On the front of the stacker sits a charging plate that meets a dock at 24 V and 90 A. I need the part that holds its contacts and keeps them insulated from the truck. Measure from the plate's centre on the shell's outer face, y across, z up.

Behind is a steel bracket, 19 mm back, with M6 threads at (±135, ±25) and a window 244 × 110 mm. The shell's opening is 368 mm wide; the door starts 109 mm above centre, and below it is open. In front goes an insulating plate, 310 × 142 × 9.5 mm with 7 mm corners, flush with the shell. Four copper bushes of 11.8 mm pass through at (±70, ±38). A dock switch with an M12 × 1 barrel looks forward at (108, -12). Dry indoor use, sixty a year.

Acetal insulates, stands knocks and machines cleanly. At sixty a year it is milled from plate; a mould would never pay.

The block is 19.05 mm thick, which fills the space from the bracket to the shell's face. A pocket half that deep takes the insulating plate flush, with 0.5 mm of play all round. Its 7 mm corners suit an ordinary cutter.

The remaining 9.5 mm floor does three jobs. It has 12 mm holes for the bushes, 6.6 mm holes for the M6 screws into the bracket, and an M12 × 1 thread that holds the dock switch and sets its depth. The bushes come out within the bracket's window, so live copper stays clear of steel.

Outside it measures 364 × 195 mm. That leaves 2 mm to the shell on each side and 3 mm under the door. All cuts are made from the front, in one set-up; only the fine thread is tapped afterwards.

The model, in CadQuery:

```python
"""Charge holder, lying on its back: the brief's y is X here, its z is Y, and Z points forward from the shell's outer face.
CHARGE_Z and HOLDER_Z are heights above the floor."""

import cadquery as cq

HEAVY_T = 19.05
CLEAR = {3: 3.4, 4: 4.5, 5: 5.5, 6: 6.6, 8: 9, 10: 11, 12: 13.5}
SENSOR_D = 12
CHARGE_Z = 195
HOLDER_W, HOLDER_Z = 364, (106, 301)
INSULATOR_W, INSULATOR_H, INSULATOR_T, INSULATOR_R = 310, 142, 9.525, 7
BAR_Z = (-38, 38)
BAR_HOLES = (-70, 70)
CHARGE_HOLES = [(y, z) for y in (-135, 135) for z in (-25, 25)]
DOCK_SWITCH_AT = (108, -12)
BUSH_D = 12

BAR_SCREWS = [(y, z) for z in BAR_Z for y in BAR_HOLES]

pocket = (
    cq.Workplane("XY")
    .rect(INSULATOR_W + 1, INSULATOR_H + 1)
    .extrude(-INSULATOR_T)
    .edges("|Z")
    .fillet(INSULATOR_R)
)

holder = (
    cq.Workplane("XY")
    .moveTo(0, sum(HOLDER_Z) / 2 - CHARGE_Z)
    .rect(HOLDER_W, HOLDER_Z[1] - HOLDER_Z[0])
    .extrude(-HEAVY_T)
    .pushPoints(CHARGE_HOLES)
    .hole(CLEAR[6])
    .pushPoints(BAR_SCREWS)
    .hole(BUSH_D)
    .pushPoints([DOCK_SWITCH_AT])
    .hole(SENSOR_D)
    .cut(pocket)
)

result = holder
```
